- Turns the motor's rotation into a 7.5 mm pump stroke: it carries a rod bearing 3.75 mm off the shaft's axis.
- Datum: the bearing's outer face, z = 0, with z pointing to the shaft's end.
- Bearing: 25 mm bore, from z = −12 to 0. Its inner ring is 32 mm outside; nothing that turns with the shaft may touch the outer ring.
- Shaft: 12.02 mm from a shoulder at z = −12 up to z = 8, then 11.97 mm. From z = 0 outward it has a flat 5 mm from its axis, on the side toward which the bearing is offset.
- A counterweight starts at z = 10.
- Load: 520 N from the rod, once a turn at 1,450 rpm, all day.
- The angle to the flat must hold, because a second crank works in opposition.
- Two per pump makes 6,000 a year.

The rod's pull acts 3.75 mm off the shaft, so the joint must hold 520 × 3.75 = 1,950 N·mm, or about 2 N·m, every turn. A press fit takes that without play: the bore is 12.00 mm on a 12.02 mm shaft, and grips it over 20 mm. An M6 set screw on the flat fixes the angle.

Journal and collar are turned from one free-cutting steel bar, then the bore is made 3.75 mm off centre.

- **Journal:** 25.01 mm by 12 mm, a light press in the bearing. The offset bore reaches 3.75 + 6 = 9.75 mm from its axis, which leaves a wall of 2.75 mm at the thinnest point.
- **Collar:** 31 mm across, so it stops against the 32 mm inner ring and clears the outer one. It is 10 mm long and fills the space to the counterweight.
- **Set screw:** its hole enters the collar's thick side, where an 8 mm screw has 7 mm of thread and stays below the surface.

The steel is blackened.

CAD program (build123d, mm):

```python
"""Eccentric. The journal lies about Z, the shaft's bore toward -Y."""

from build123d import *

DOWN = (Align.CENTER, Align.CENTER, Align.MAX)
CUT = Mode.SUBTRACT
SHAFT_D = 12
THROW = 3.75
BEARING_W = 12
JOURNAL_D = 25.01
COLLAR_D = 31
HUB_L = 10


def holes(plane, points, d, depth):
    with Locations(plane), Locations(*points):
        Cylinder(d / 2, depth, align=DOWN, mode=CUT)


def level(z):
    return Plane.XY.offset(z)


def turned(*points, mode=Mode.ADD):
    """Revolves a section of (radius, z) points about Z; a third number rounds that corner."""
    with BuildPart() as body:
        with BuildSketch(Plane.XZ) as section:
            Polygon(*[point[:2] for point in points], align=None)
            for r, z, radius in (point for point in points if len(point) == 3):
                fillet(section.vertices().sort_by_distance((r, z))[0], radius)
        revolve(axis=Axis.Z)
    add(body.part, mode=mode)


with BuildPart() as eccentric:
    r, c = JOURNAL_D / 2, COLLAR_D / 2
    turned((0, -BEARING_W), (r - 0.5, -BEARING_W), (r, 0.5 - BEARING_W), (r, 0), (c, 0), (c, HUB_L - 0.5), (c - 0.5, HUB_L), (0, HUB_L))
    holes(level(HUB_L), [(0, -THROW)], SHAFT_D, HUB_L + BEARING_W)
    holes(Plane.ZX.offset(c), [(HUB_L / 2, 0)], 6, c)

result = eccentric.part
```
